In a robot's wrist, the drive for the tool flange has to pass through the middle of another gear. Design the shaft that does this. Datum is its inner end.

- 0 to 32 mm: hub of a bevel gear with a splined bore, module 0.6, 48 teeth, 20° involute; the hub is 40 mm across.
- 38 to 132 mm: the sleeve of the other gear, which turns at its own speed. It has needle bearings for a 30 mm shaft at 38 to 50 and 120 to 132 mm. The sleeve's inner end must also stop your shaft from moving outward.
- 132.2 to 155 mm: a spur wheel, bore 29.96 mm, with an 8 mm keyway.

Peak torque is 192 N·m, in both directions, in grease. 60 a year.

The needle bearings ask for a hard 30 mm journal, and the torque for a tough core: 16MnCr5, turned, case-hardened and ground. The shaft is solid, as nothing runs through it.

At the inner end, 24 mm of spline drive the bevel gear. Behind it lies a 10 mm neck of 27.2 mm, where the shaper cutter runs out. This is the weakest section, with 192,000 / 3,950 = 49 MPa at peak. The spline is shaped, not hobbed: at the height of the collar behind the neck, even a 32 mm hob reaches 14 mm past its cut.

A collar of 44 mm, from 34 to 37.8 mm, meets the sleeve's end after 0.2 mm of play and stops the shaft there. From the collar on, the shaft is 30 mm to its end at 155 mm, so the sleeve and then the wheel go on from outside.

The wheel's bore is 0.04 mm smaller than the shaft. This grip holds about 300 N·m, and a key 16 mm long backs it up.

CAD program (FreeCAD, mm):

```python
"""Transfer shaft. It lies along z, with its inner end, the brief's datum, at z = 38 and its outer end at z = 193."""

import math
import FreeCAD as App
import Part
from FreeCAD import Vector

LEAD_IN = 0.5
KEY = {15: (5, 5, 3, 16), 30: (8, 7, 4, 16), 50: (14, 9, 5.5, 36)}  # DIN 6885, by shaft: width, height, depth of the seat, length
SPLINES = {15: (0.6, 23), 30: (0.6, 48), 50: (1, 48)}  # involute, by shaft: module, teeth; under 20 MPa on the flanks at peak torque
SPLINE_PLAY, RUN_OUT = 0.03, 10  # between the flanks; the neck in which the shaper cutter runs out
SPUR_YS = (158, 173)
MITRE_FRONT = 38
MITRE_BACK = 62
END_PLAY = 0.2


def polar(r, angle):
    return Vector(r * math.cos(math.radians(angle)), r * math.sin(math.radians(angle)), 0)


def gear(module, teeth):
    """A spur gear's face: 20 degree involute, with a tooth on +x."""
    pitch = module * teeth / 2
    base, root, tip = pitch * math.cos(math.radians(20)), pitch - 1.25 * module, pitch + module
    involute = lambda r: math.tan(math.acos(base / r)) - math.acos(base / r)
    half = lambda r: math.degrees((math.pi * module / 2 - SPLINE_PLAY) / (2 * pitch) + involute(pitch) - involute(r))
    radii = (root, 0.6 * root + 0.4 * tip, tip)
    edges = []
    for k in range(teeth):
        angle = 360 * k / teeth
        rise = [polar(r, angle - half(r)) for r in radii]
        fall = [polar(r, angle + half(r)) for r in reversed(radii)]
        after = polar(root, 360 * (k + 1) / teeth - half(root))
        edges += [
            Part.Arc(*rise).toShape(),
            Part.LineSegment(rise[-1], fall[0]).toShape(),
            Part.Arc(*fall).toShape(),
            Part.LineSegment(fall[-1], after).toShape(),
        ]
    return Part.Face(Part.Wire(edges))


def spline_sizes(d):
    """Diameters of a splined shaft's tips and of its neck."""
    module, teeth = SPLINES[d]
    return blank(module, teeth), round(module * (teeth - 2.5) - 0.1, 1)


def keyseat(d, z):
    wide, _, deep, long = KEY[d]
    x, y, straight = d / 2 - deep, wide / 2, (long - wide) / 2
    low, high = z - straight, z + straight
    slot = Part.Wire([
        Part.LineSegment(Vector(x, y, low), Vector(x, y, high)).toShape(),
        Part.Arc(Vector(x, y, high), Vector(x, 0, high + y), Vector(x, -y, high)).toShape(),
        Part.LineSegment(Vector(x, -y, high), Vector(x, -y, low)).toShape(),
        Part.Arc(Vector(x, -y, low), Vector(x, 0, low - y), Vector(x, y, low)).toShape(),
    ])
    return Part.Face(slot).extrude(Vector(deep + 1, 0, 0))


def tooth_gaps(module, teeth, start, end):
    ring = Part.makeCylinder(module * (teeth / 2 + 2), end - start, Vector(0, 0, start))
    toothed = gear(module, teeth).extrude(Vector(0, 0, end - start))
    return ring.cut(toothed.translated(Vector(0, 0, start)))


def blank(module, teeth):
    return module * (teeth + 2) - 0.1


SPLINE_D, SPLINE_NECK = spline_sizes(30)
SLEEVE_END = MITRE_BACK + RUN_OUT + 4
TWIST_KEY = SPUR_YS[1] + 9

# The half section (r, z), with a lead-in on each outer corner
spline_r, neck_r, collar_r, shaft_r = SPLINE_D / 2, SPLINE_NECK / 2, 44 / 2, 30 / 2
neck_end = MITRE_BACK + RUN_OUT
collar_end = SLEEVE_END - END_PLAY
outer_end = SPUR_YS[1] + 20
section = [
    (0, MITRE_FRONT),
    (spline_r - LEAD_IN, MITRE_FRONT),
    (spline_r, MITRE_FRONT + LEAD_IN),
    (spline_r, MITRE_BACK - LEAD_IN),
    (spline_r - LEAD_IN, MITRE_BACK),
    (neck_r, MITRE_BACK),
    (neck_r, neck_end),
    (collar_r - LEAD_IN, neck_end),
    (collar_r, neck_end + LEAD_IN),
    (collar_r, collar_end - LEAD_IN),
    (collar_r - LEAD_IN, collar_end),
    (shaft_r, collar_end),
    (shaft_r, outer_end - LEAD_IN),
    (shaft_r - LEAD_IN, outer_end),
    (0, outer_end),
]
points = [Vector(r, 0, z) for r, z in section]
shaft = Part.Face(Part.makePolygon(points + points[:1])).revolve(Vector(0, 0, 0), Vector(0, 0, 1), 360)

# Half a tooth round, so that the seam falls in a gap and splits no tooth
module, teeth = SPLINES[30]
shaft = shaft.rotated(Vector(0, 0, 0), Vector(0, 0, 1), 180 / teeth)

shaft = shaft.cut(keyseat(30, TWIST_KEY))
shaft = shaft.cut(tooth_gaps(module, teeth, MITRE_FRONT, MITRE_BACK))

result = shaft
Part.show(result)
```
